We need 60 a year of the inlet half of a slot die that spreads ink evenly over a 100 mm wide slot. A 0.1 mm shim separates it from the rear half, which is 124 mm wide. From the middle of the lip, with y across and z up, the rear half has M4 threads at (±18, 28.5), (±56, 17) and (±56, 28.5), and 3 mm dowels at (±47, 28.5) that stand out 6 mm. The shim's opening reaches up to z 23. Ink of up to 100 mPa·s arrives at up to 5 bar and 1 ml/s through an M5 fitting on the outer face, whose thread is 4 mm long. The die is taken apart for cleaning, and must go together again with both lips in one plane. Inks contain solvents and weak acids.

Even flow needs a channel that loses far less pressure than the slot. From channel to lip is 17.5 mm, where full flow takes 2.1 bar. Along each half of a channel 5 mm high and 2 deep, the same ink loses about 0.5 kPa, less than 0.3 %. A level channel is therefore enough, and simpler to mill and clean than a tapered one.

The half is of 316 stainless steel for the ink, 13 mm thick and 33 high, with a 45° taper down to a 1 mm lip. The parting face is ground. The lip is ground last, together with its partner's.

A 2.5 mm hole feeds the channel's middle at z 20. The M5 thread is 6 mm deep and ends short of the channel. The dowel holes are reamed to 3.01 mm, so this half slips off its pins yet returns to its place; the six screws have 4.5 mm holes.

CAD program (CadQuery, mm):

```python
"""Die front."""

import cadquery as cq

PITCH = {2: 0.4, 3: 0.5, 4: 0.7, 5: 0.8, 6: 1.0, 8: 1.25, 10: 1.5}
CLEAR = {2: 2.4, 3: 3.4, 4: 4.5, 5: 5.5, 6: 6.6, 8: 9.0}
DRILL_POINT = 0.18  # height of a 140 degree point, in diameters


def grid(us, vs):
    return [(u, v) for u in us for v in vs]


def pair(half, centre=0):
    return [centre - half, centre + half]


DIE_T = 13
DIE_W = 124
SLOT_W = 100
DIE_H = 33
DIE_LAND = 1
DIE_SCREWS = grid(pair(18), [28.5]) + grid(pair(56), [17, 28.5])
DIE_PINS, DIE_PIN_SEAT = grid(pair(47), [28.5]), 3.01  # reamed in line with the rear half's, which stay at 3 and grip the pins; the lips are then ground as one, pinned and screwed together
INLET_Z, CHANNEL_W, CHANNEL_DEPTH = 20, 5, 2  # the channel is level: it loses 0.3 % of the pressure that the slot takes


def tap_blind(x, z, size, depth):
    """The cutter for a blind tapped hole that enters at x and runs towards -x."""
    pitch = PITCH[size]
    drill = size - pitch
    bottom = x - depth - 2 * pitch
    return (
        cq.Workplane("XY", origin=(0, 0, z))
        .polyline([
            (x, 0),
            (x, size / 2),
            (x - depth, size / 2),
            (x - depth, drill / 2),
            (bottom, drill / 2),
            (bottom - drill * DRILL_POINT, 0),
        ])
        .close()
        .revolve(360, (0, 0, 0), (1, 0, 0))
    )


def make_die_front():
    taper = DIE_T - DIE_LAND
    return (
        cq.Workplane("XZ")
        .polyline([(0, 0), (DIE_LAND, 0), (DIE_T, taper), (DIE_T, DIE_H), (0, DIE_H)])
        .close()
        .extrude(DIE_W / 2, both=True)
        .copyWorkplane(cq.Workplane("YZ"))
        .pushPoints([(0, INLET_Z)]).slot2D(SLOT_W, CHANNEL_W).cutBlind(CHANNEL_DEPTH)  # channel
        .pushPoints(DIE_SCREWS).circle(CLEAR[4] / 2).cutBlind(DIE_T)
        .pushPoints(DIE_PINS).circle(DIE_PIN_SEAT / 2).cutBlind(DIE_T)
        .pushPoints([(0, INLET_Z)]).circle(2.5 / 2).cutBlind(DIE_T)
        .cut(tap_blind(DIE_T, INLET_Z, 5, 6))
    )


result = make_die_front()
```
